When a lifting saddle overruns its limit switch, a piece at each end of its front plate, flush with that end, must meet a fixed block and end the stroke, against a hoist that can pull with 11 kN. Measured from the plate's rear face and its middle line, the block spans 42 to 72 mm sideways and comes to within 49 mm of the plate; a guide bar begins 74.5 mm from the plate, a hoist chain 23 mm wide runs past at 24 mm sideways, and rollers come in to 124 mm. Two go on each machine, 24 a year; the plate is structural steel, 20 mm thick.

This is a short cantilever, so I make it a flat rib, laser-cut and welded on edge to the plate. It is 69.5 mm deep, which overlaps the block by 20.5 mm and stays 5 mm short of the guide bar. Sideways it runs from 45 to 110 mm, clear of both chain and rollers. The block bears on 27 mm of that.

The load acts about 59 mm from the plate: 11,000 × 59 = 650 N m. On a section 65 × 15 mm, with a modulus of 2440 mm³, that is 267 N/mm² on average. S235 would yield, so the rib is S355. At 12 mm thick it would reach about 420 N/mm² and yield as well. The block sits toward one end of the rib, so the stress is higher there. I accept that for a stop that works only after a switch has failed.

A square edge would not give the weld enough hold. The block's load pulls on the root's outer side, which is flush with the plate's end and leaves no room for a fillet. Fillets with a 5 mm throat on the other three sides have a modulus of about 960 mm³, so 650 N m would put some 680 N/mm² on them and tear them. So the rib has a bevel of 8 mm × 45° along the outer side of its 65 mm welded edge, ground after cutting and filled flush with weld, besides a fillet on the inner side. The weld in the bevel then carries about 650,000 / 11 = 59,000 N on 65 × 8 mm, or 114 N/mm². Both ends of the plate take the same rib: at the upper end it is turned over, so that the bevel faces outward there too.

CAD program (build123d, mm):

```python
"""Stop rib, lying flat.

x = 0 is its end nearest the plate's middle line, 45 mm from that line; y = 0 is the edge welded to the plate's rear face.
As it lies, it fits the plate's lower end, with z = 0 outward; turned over about y, it fits the upper end.
"""

from build123d import *

COLUMN = 200
GUIDE_T = 29.5
GUIDE_Y = -COLUMN / 2 - GUIDE_T
SADDLE_Y = -204
RIB_X, RIB_T = (45, 110), 15
RIB_BEVEL = 8  # at 45 degrees, filled flush with weld


def span(xs, ys, radius=0, mode=Mode.ADD):
    with Locations((sum(xs) / 2, sum(ys) / 2)):
        if radius:
            RectangleRounded(abs(xs[1] - xs[0]), abs(ys[1] - ys[0]), radius, mode=mode)
        else:
            Rectangle(abs(xs[1] - xs[0]), abs(ys[1] - ys[0]), mode=mode)


xs = (0, RIB_X[1] - RIB_X[0])
ys = (0, GUIDE_Y - SADDLE_Y - 5)
t = RIB_T
radius = 0

with BuildPart() as blank:
    with BuildSketch():
        span(xs, ys, radius)
    extrude(amount=t)
    chamfer(blank.edges().filter_by(Axis.X).group_by(Axis.Y)[0].sort_by(Axis.Z)[0], RIB_BEVEL)  # outer side of the welded edge

result = blank.part
```
